The first apron of our impact crusher swings on a 70 shaft that ends at the case's inner walls. A block at each end must carry the shaft. Apron, shaft and both blocks are lifted into the case together.

From the shaft's axis: the 30 thick case wall has 26 holes 95 above and 95 below, for M24 x 70 screws from outside. The apron's arm turns 42 from the wall. A wear liner begins 95 to the rear. The roof passes 141 above and falls 12° toward the front.

The apron swings 7°. Its cylinder holds with 100 kN at 0.945 m. A blow halfway up the sloping plate, 0.34 m from the axis, can reach 100 × 0.945 / 0.34 = 278 kN before the cylinder yields. Landing at the plate's end, less half the cylinder's push, it loads one block with about 230 kN.

Expect stone dust and spray water. Yearly need: 80.

The shaft can't pass through the wall, so its bearing has to be a separate piece that is screwed on from outside. I cut it from 40 plate in S355, then bore and tap it.

Thickness follows from the room: 40 leaves 2 to the swinging arm. It also gives the two M24 screws 40 of thread, and they end flush with the inner face, clear of the arm.

The bore is 70.2, which gives the shaft 0.2 of play. Pressure in it is 230,000 / (70 × 40) = 82 MPa.

The outline is a long hexagon with rounded corners, 250 high and 135 wide. It is widest at the bore, where 32 of steel remains on each side: 230,000 / (2 × 32 × 40) = 90 MPa. At the screws it has narrowed to 87. The narrow, rounded top also clears the sloping roof, and the rear flank stays 27 from the liner.

Screws alone wouldn't hold the block firmly enough on the wall. Two M24 screws in 8.8, tightened to 200 kN each, grip it with 2 × 200 × 0.2 = 80 kN of friction, 150 short of the 230. It would slip 1 in the 26 holes and hammer on the threads. So two 25 dowels in quenched and tempered 42CrMo4 carry the load: one 25 to the rear of the axis and 62 above it, one 25 to the front and 62 below. Their holes are reamed through wall and block together, with the block screwed on alone and marked for its wall. I have asked the designer of the case's walls to add the two holes to each. The dowels, 65 long, are driven in from outside, flush with the wall, once the apron hangs in the case; they end 5 short of the block's inner face. Each has an M16 thread, 20 deep, in its outer end to pull it out by, as the arm leaves no room to drive it out from inside. Shear in them is 230,000 / (2 × 491) = 234 MPa.

CAD program (CadQuery, mm):

```python
"""Pivot block."""

import cadquery as cq

M24 = 24
PIN_PLAY = 0.2
PIVOT_D = 70
PIVOT_BLOCK_BOLTS = [(0, -95), (0, 95)]
DOWEL_D, PIVOT_BLOCK_DOWELS = 25, [(25, 62), (-25, -62)]  # x toward the rear; reamed together with the case wall
PIVOT_BLOCK_OUTLINE, PIVOT_BLOCK_T = [(-35, -125), (35, -125), (70, 0), (35, 125), (-35, 125), (-70, 0)], 40
END_R, SIDE_R = 30, 65

result = (
    cq.Workplane("XZ")
    .polyline(PIVOT_BLOCK_OUTLINE)
    .close()
    .pushPoints([(0, 0)])
    .circle((PIVOT_D + PIN_PLAY) / 2)
    .pushPoints(PIVOT_BLOCK_BOLTS)
    .circle(M24 / 2)
    .pushPoints(PIVOT_BLOCK_DOWELS)
    .circle(DOWEL_D / 2)
    .extrude(PIVOT_BLOCK_T / 2, both=True)
    .edges("|Y and (<Z or >Z)")
    .fillet(END_R)
    .edges("|Y and (<X or >X)")
    .fillet(SIDE_R)
)
```
